- Hinges two neighbouring nylon links of a small robot's track.
- Datum: the mouth of the bore at the track's outer edge; depths run inward.
- Gripping link: 1.05 mm bore. Its outermost knuckle goes from 0 to 2.4 mm deep, its innermost from 36.8 to 41.4 mm, where the bore is open.
- Turning link: four knuckles between 2.65 and 36.55 mm deep, 1.2 mm bore.
- Tabs on the links stand 1.6 mm beyond the mouth, starting at least 1.8 mm from the bore's axis on either side.
- Pull on the track: 13.5 N. The pin must not creep out as the links fold, yet a repairer must be able to push it out by hand tool.
- Dry, dusty indoor floors.
- 224,000 a year.

Made like a nail, from 1 mm stainless wire that needs no plating, the pin is cut, headed and pointed at high speed with almost no waste. Strength isn't critical: 13.5 N over eight shear planes is about 2 MPa.

The pin has to stay fixed in one link and turn in the other. A knurl of 1.15 mm diameter, 2.2 mm long under the head, bites into the outermost knuckle's 1.05 mm bore. It ends before the turning link begins, so only smooth wire runs in the 1.2 mm bores.

The head, 1.7 mm across and 0.4 mm high, stops the pin at the right depth. It sits between the tabs and well below their ends, which shield it from knocks.

A length of 41 mm leaves the tip 0.4 mm inside the open end of the bore. It catches on nothing there, and a thin punch can drive the pin out. The slightly tapered tip finds its way through the nine knuckles.

The part in build123d (millimetres):

```python
"""Track pin."""

from build123d import *

PIN_D = 1
PIN_KNURL_D, PIN_KNURL_L, PIN_HEAD_D, PIN_HEAD_H, PIN_L = 1.15, 2.2, 1.7, 0.4, 41


def pin_profile():
    """(radius, z) of a track pin, from its tip to the top of its head, which bears at z = 0."""
    r, knurl = PIN_D / 2, PIN_KNURL_D / 2
    return [(r - 0.15, -PIN_L), (r, 0.3 - PIN_L), (r, -PIN_KNURL_L - 0.2), (knurl, -PIN_KNURL_L), (knurl, 0), (PIN_HEAD_D / 2, 0), (PIN_HEAD_D / 2, PIN_HEAD_H / 2), (PIN_HEAD_D / 2 - 0.2, PIN_HEAD_H)]


with BuildPart() as pin:
    with BuildSketch(Plane.XZ):
        Polygon((0, -PIN_L), *pin_profile(), (0, PIN_HEAD_H), align=None)
    revolve(axis=Axis.Z)

result = pin.part
```
